To tension a rubber track, the idler's axle slides along a line and is held at each end by a plate; this is the left-hand one. Take the idler's axis at its normal setting as datum, x outward along the slide and z square to it, in mm. Two fixed pins of 16 diameter and 12 length stand at (-100, 45) and (-15, 24). The axle must move 45 inward and 22 outward, and stop there. A fixed bar fills the space inward of x = -155 up to z = 25.

The axle's end has an M8 thread, and a spacer of 30 diameter bears on the plate's inner face. A wall or side plate passes 0.5 from its outer face. A screw at the axle's middle takes the track's pull, so about 300 N across the slide is left for this plate. It works in grit and water; 50 a year.

The plate has to guide, not pull, so aluminium is strong enough. It is 8 mm 6061-T6, cut by laser and tumbled. That thickness gives the pins a broad flank and leaves them 3.5 mm longer than plate and gap together.

Two parallel slots, 16.3 mm wide, run on the pins. Being 85 mm apart along the slide, the pins also keep the plate from turning. The slots' length gives exactly 67 mm of travel, so their ends are the stops.

The metal round the front slot ends at z = 28. When the idler is drawn right back, this nose passes 3 mm above the fixed bar.

One M8 screw clamps plate, spacer and bearing to the axle. Its head is countersunk in the outer face, because only 0.5 mm is free there. That countersink makes the plate left-handed.

The part in build123d (millimetres):

```python
"""Slide plate left."""

import math
from functools import cache
from build123d import *

SLIDE_TRAVEL = (-45, 22)
SLIDE_T = 8
GUIDE_PINS = [(-100, 45), (-15, 24)]
GUIDE_PIN_D = 16
CLEAR = {3: 3.4, 4: 4.5, 5: 5.5, 6: 6.6, 8: 9, 12: 13.5}


def wrap(circles):
    """Ends and outward angle of each straight of a band round circles (x, y, r), listed clockwise."""
    runs = []
    for (x0, y0, r0), (x1, y1, r1) in zip(circles, circles[1:] + circles[:1]):
        angle = math.atan2(y1 - y0, x1 - x0) + math.acos((r0 - r1) / math.hypot(x1 - x0, y1 - y0))
        c, s = math.cos(angle), math.sin(angle)
        runs.append(((x0 + r0 * c, y0 + r0 * s), (x1 + r1 * c, y1 + r1 * s), angle))
    return runs


def band(circles):
    """The face inside that band."""
    runs = wrap(circles)
    with BuildSketch() as sketch:
        with BuildLine():
            for (start, end, _), (following, _, _) in zip(runs, runs[1:] + runs[:1]):
                TangentArc(end, following, tangent=Line(start, end) % 1)
        make_face()
    return sketch.sketch


def at(origin, z_dir=(0, 0, 1), x_dir=None):
    return Location(Plane(origin, x_dir=x_dir, z_dir=z_dir))


@cache
def make_slide_plate(side):
    """Holds one end of the idler's axle, and slides on two pins. Its nose passes over the abutment."""
    travel, edge = SLIDE_TRAVEL[1] - SLIDE_TRAVEL[0], 17
    front, rear = slots = [(x - sum(SLIDE_TRAVEL) / 2, z) for x, z in GUIDE_PINS]
    with BuildPart() as part:
        with BuildSketch(Plane.XZ):
            add(band([(*front, edge), (front[0] + travel / 2, front[1], edge), (rear[0] + travel / 2, rear[1], edge), (0, 0, 22)]))
            with Locations(front):
                SlotCenterToCenter(travel, 2 * edge)
            with Locations(*slots):
                SlotCenterToCenter(travel - 0.3, GUIDE_PIN_D + 0.3, mode=Mode.SUBTRACT)
        extrude(amount=SLIDE_T, dir=(0, side, 0))
        with Locations(at((0, side * SLIDE_T, 0), (0, side, 0))):
            CounterSinkHole(CLEAR[8] / 2, 2.24 * 8 / 2, SLIDE_T, 90)
    return part.part


result = make_slide_plate(-1)
```
